For long exposures, a shutter's drive ring must be caught with the blades open, and let go when the finger lifts. This lever carries the catching pin.

Measured from the axis of its post, angles seen from the film:
- The post is 1.95 mm across, shared with the release lever. Between that lever and the post's collar there is 0.75 mm of height.
- The catching pin, a 1 mm dowel, stands 8.5 mm from the post.
- The release lever carries a 1 mm pin, 4.04 mm from the post and 145° clockwise from the catching pin. A light spring turns the bulb lever clockwise, and it must come to rest against the anticlockwise side of that pin, then follow it through 8.5°.
- At other settings a cam holds the catching pin back.
- The caught ring pulls the pin almost straight away from the post, with about 4 N. It lies level with the release lever, and both are 0.8 mm thick.
- 1,000 a year, running nearly dry.

Because the ring pulls away from the post, the lever works in tension and can be thin. I cut it by laser from 0.6 mm hard stainless spring steel 301, which leaves 0.15 mm of the height as play, and tumble it.

The main arm tapers from a hub of radius 1.9 to an end of radius 1.1. The catching pin is pressed into a 0.99 mm hole there. The laser cuts this hole to 0.9 mm and a carbide reamer finishes it after tumbling, as a laser's edge is too uneven to grip a ground pin. Beside the hole the section is (2.2 - 0.99) x 0.6 = 0.73 mm², so 4 N gives about 5.5 MPa of tension. The ring takes the pin about 0.8 mm from the lever's mid-thickness, so the pull also bends the lever, with 4 x 0.8 = 3.2 N·mm. On a section modulus of 1.21 x 0.6² / 6 = 0.073 mm³ that adds 44 MPa. The sum is about 50 MPa, and hard 301 yields at over 700. Stiffness and handling set these widths, not strength.

The hub has a 2 mm bore with 0.9 mm of steel round it. From it a tail 1.2 mm wide reaches out 4.04 mm, as far as the release's pin. It is set 15.6° anticlockwise of that pin, so that its round end, of radius 0.6, just touches the pin's side. The lever can follow the release, yet stay behind when the cam holds it.

The model, in CadQuery:

```python
"""Bulb lever, with its origin on the post's axis, x pointing away from the lens axis and z toward the film.
RELEASE (the post), RELEASE_PIN and BULB_PIN are places: (radius, angle) about the lens axis."""

from math import acos, atan2, cos, degrees, radians, sin
import cadquery as cq

PIN = 1.0
THIN = 0.6
PIN_SEAT = PIN - 0.01
RELEASE = (22.6, 138)
RELEASE_PIN = (22.4, 148.3)
BULB_PIN = (20.2, 116)
POST_D = 2


def polar(radius, angle):
    return cq.Vector(radius * cos(radians(angle)), radius * sin(radians(angle)))


def bearing(point):
    return degrees(atan2(point.y, point.x))


def seen_from(pivot, place):
    """A place in the coordinates of the lever on that pivot."""
    return polar(place[0], place[1] - pivot[1]) - cq.Vector(pivot[0], 0)


def corner(a, b, opposite):
    """The angle between two sides of a triangle."""
    return degrees(acos((a * a + b * b - opposite * opposite) / (2 * a * b)))


def link(radius_a, b, radius_b):
    """Two round ends, the first at the origin, and the web between them."""
    way, flare = bearing(b), degrees(acos((radius_a - radius_b) / b.Length))
    a_right, a_left = polar(radius_a, way - flare), polar(radius_a, way + flare)
    b_right, b_left = b + polar(radius_b, way - flare), b + polar(radius_b, way + flare)
    return (
        cq.Workplane("XY")
        .moveTo(a_right.x, a_right.y)
        .lineTo(b_right.x, b_right.y)
        .threePointArc(b + polar(radius_b, way), b_left)
        .lineTo(a_left.x, a_left.y)
        .threePointArc(polar(radius_a, way + 180), a_right)
        .close()
        .extrude(THIN)
    )


pin, stop = seen_from(RELEASE, BULB_PIN), seen_from(RELEASE, RELEASE_PIN)
stop_end = polar(stop.Length, bearing(stop) + corner(stop.Length, stop.Length, PIN / 2 + 0.6))

result = (
    link(1.9, pin, 1.1)
    .union(link(0.6, stop_end, 0.6))
    .moveTo(0, 0)
    .circle(POST_D / 2)
    .cutThruAll()
    .moveTo(pin.x, pin.y)
    .circle(PIN_SEAT / 2)
    .cutThruAll()
)
```
